Shut in between the two housing blocks of a pneumatic gripper, this piece closes the cylinder, guides the piston rod and carries three levers; 500 are needed a year. Upward from the split it fits a seat 38 mm across and 3.55 mm deep below a 28 mm bore at up to 8 bar, and it must stop the piston's floor 7.4 mm up, inside a 19 mm skirt; downward it enters a nest 6.5 mm deep with three arms 12.15 mm wide and 18.5 mm long. A rod of 11.94 mm slides 4 mm through it on the axis and must be sealed, and each lever, 4 mm thick with a 6 mm hub and two 8.5 mm arms that end in 4 mm knuckles, swings 27 degrees on a 3 mm pin, 10 mm long, 13 mm out and 3 mm below the split, which takes up to 512 N. The lever's inner knuckle rises to 1 mm above the split.

Rim, seal seats and rod bore have to run true to each other, so they are turned in one chucking from 6061. The forks are then milled and the pin holes reamed in a jig. Hard anodising makes the bore a bearing. The rim and the pin holes are masked from it: the coat takes 0.025 mm, which would leave the rim only 0.005 mm of its 0.03 mm play and close the pin holes from 2.99 to 2.965 mm, too tight for the pins.

The flange is 37.97 mm across. A rebate at its rim takes a 1.5 mm O-ring squeezed by 23% against the seat, and this also holds the carrier down. The hub is 18 mm across, and its top is the piston's stop. Inside it a groove holds the rod's O-ring.

Each fork is 12 mm wide with a 4.1 mm slot. Less its end chamfers, the pin bears on 2.65 mm of each cheek, at 512/(2 × 2.65 × 3) = 32 MPa. Its hole ends in a step that sets the pin's depth, and a narrower hole goes on for a punch. The nest leaves less than 0.1 mm on either side of a fork, so the pins cannot leave.

The model, in FreeCAD:

```python
"""Lever carrier. z = 0 is the flange's underside, at the split"""

import math
import FreeCAD as App
import Part
from FreeCAD import Vector

EDGE = 0.3  # chamfer on outer edges and lead-ins
MOUTH = 0.2  # chamfer on small holes
RUN = 0.06  # play in hard anodised guides, of which the coat takes 0.025
FINE = 0.03  # play in ground or bored seats that have no hard coat
END_PLAY = 0.05  # over the carrier, so that the blocks close on their own faces
DOWEL_D = 3  # DIN 6325 m6, hardened
TIGHT_D = DOWEL_D - 0.01
REAM_STOCK = 0.2
JAW_ANGLES = (210, 330, 90)
FACE_Z = 16  # the working face, above the jaws' tips
GUIDE_H = 17
SPLIT_Z = FACE_Z + GUIDE_H
PIVOT_R, PIVOT_Z = 13, 30
LEVER_T = 4
PIN_LENGTH = 10
GLAND_W = 1.9
FACE_GLAND_DEPTH = 1.15
ROD_GLAND_DEPTH = 1.25
CARRIER_BORE, FLANGE_H, LUG_H = 38, 3.5, 6.4
CARRIER_D, CARRIER_RING = CARRIER_BORE - FINE, 34
REBATE_H = FACE_GLAND_DEPTH - END_PLAY  # its ring holds the carrier down on the guide block
ROD_BORE, GLAND_HUB_D, GLAND_HUB_H, ROD_GLAND_Z = 12, 18, 7.4, 4.5
LUG_W, LUG_R, LUG_BLEND_R, LUG_CORNER_R = 12, 16.5, 5, 1.5
PIN_DEPTH = (LUG_W + PIN_LENGTH) / 2
LEVER_SLOT_W, LEVER_SLOT_RISE = LEVER_T + 0.1, 0.15  # the slot's floor sets the lever's hub in line with its pin
KNUCKLE_ROOM_R, KNUCKLE_ROOM_RISE, KNUCKLE_ROOM_CORNER_R = 12, 1.2, 1.8
ROD_D = ROD_BORE - RUN


def polar(r, angle, across=0):
    """The point r out along a direction and so far to the left of it."""
    c, s = math.cos(math.radians(angle)), math.sin(math.radians(angle))
    return (r * c - across * s, r * s + across * c)


def reamer_pilot(d):
    """The drill that goes before a reamer."""
    return round(d - REAM_STOCK, 1)


def turned(outline):
    """Solid of revolution about Z from (radius, height) points."""
    points = [Vector(r, 0, z) for r, z in outline]
    face = Part.Face(Part.makePolygon(points + points[:1]))
    return face.revolve(Vector(0, 0, 0), Vector(0, 0, 1), 360)


def hole(*steps, mouth):
    """Cutter for a hole that runs down from z = 0: (diameter, depth) steps, a chamfered mouth and a drill's point."""
    outline, top = [(0, 0), (steps[0][0] / 2 + mouth, 0)], mouth
    for d, depth in steps:
        outline += [(d / 2, -top), (d / 2, -depth)]
        top = depth
    outline.append((0, -top - steps[-1][0] / 2 / math.tan(math.radians(70))))
    return turned(outline)


def upright_edges(shape):
    """A prism's upright edges, each with its distance from the axis."""
    return [(e, math.hypot(e.CenterOfMass.x, e.CenterOfMass.y)) for e in shape.Edges if e.BoundBox.ZLength > 1]


def star(reach, width, top=0, blend=0, corner=0):
    """Three arms toward the jaws, from top down to the lugs' ends."""
    points = []
    for a in sorted(JAW_ANGLES):
        points += [polar(reach, a, -width / 2), polar(reach, a, width / 2), polar(width / math.sqrt(3), a + 60)]
    points = [Vector(x, y, top) for x, y in points]
    prism = Part.Face(Part.makePolygon(points + points[:1])).extrude(Vector(0, 0, -LUG_H - top))
    if blend:
        prism = prism.makeFillet(blend, [e for e, r in upright_edges(prism) if r < reach])
    if corner:
        prism = prism.makeFillet(corner, [e for e, r in upright_edges(prism) if r > reach])
    return prism


bore, gland, hub = ROD_BORE / 2, ROD_D / 2 + ROD_GLAND_DEPTH, GLAND_HUB_D / 2
rim, spigot, rebate = CARRIER_D / 2, CARRIER_RING / 2, FLANGE_H - REBATE_H

# Flange with the rebate of its face seal, and the hub with the rod seal's groove
carrier = turned([
    (bore, 0), (rim, 0),
    (rim, rebate - MOUTH), (rim - MOUTH, rebate),
    (spigot, rebate),
    (spigot, FLANGE_H - MOUTH), (spigot - MOUTH, FLANGE_H),
    (hub, FLANGE_H),
    (hub, GLAND_HUB_H - MOUTH), (hub - MOUTH, GLAND_HUB_H),
    (bore + MOUTH, GLAND_HUB_H), (bore, GLAND_HUB_H - MOUTH),
    (bore, ROD_GLAND_Z + GLAND_W), (gland, ROD_GLAND_Z + GLAND_W), (gland, ROD_GLAND_Z), (bore, ROD_GLAND_Z),
])

# Three forks round the rod's bearing, with lead-ins for the nest and the levers
forks = star(LUG_R, LUG_W, blend=LUG_BLEND_R, corner=LUG_CORNER_R)
forks = forks.cut(Part.makeCylinder(bore, LUG_H, Vector(0, 0, -LUG_H)))
lever_slots = star(CARRIER_BORE / 2 + 5, LEVER_SLOT_W, top=LEVER_SLOT_RISE)
knuckle_room = star(KNUCKLE_ROOM_R, LEVER_SLOT_W, top=KNUCKLE_ROOM_RISE, corner=KNUCKLE_ROOM_CORNER_R)
carrier = carrier.fuse(forks).cut(lever_slots.fuse(knuckle_room).removeSplitter())
carrier = carrier.makeChamfer(EDGE, [e for e in carrier.Edges if e.CenterOfMass.z < -LUG_H + 0.01])

# Each pin stops on the step of its hole, which goes on for a punch
pin_hole = hole((TIGHT_D, PIN_DEPTH), (reamer_pilot(TIGHT_D), LUG_W), mouth=MOUTH)
for a in JAW_ANGLES:
    place = Vector(*polar(PIVOT_R, a, LUG_W / 2), PIVOT_Z - SPLIT_Z)
    out = Vector(*polar(1, a + 90), 0)
    placement = App.Placement(place, App.Rotation(Vector(0, 0, 1), out))
    carrier = carrier.cut(pin_hole.transformed(placement.toMatrix()))

result = carrier
Part.show(result)
```
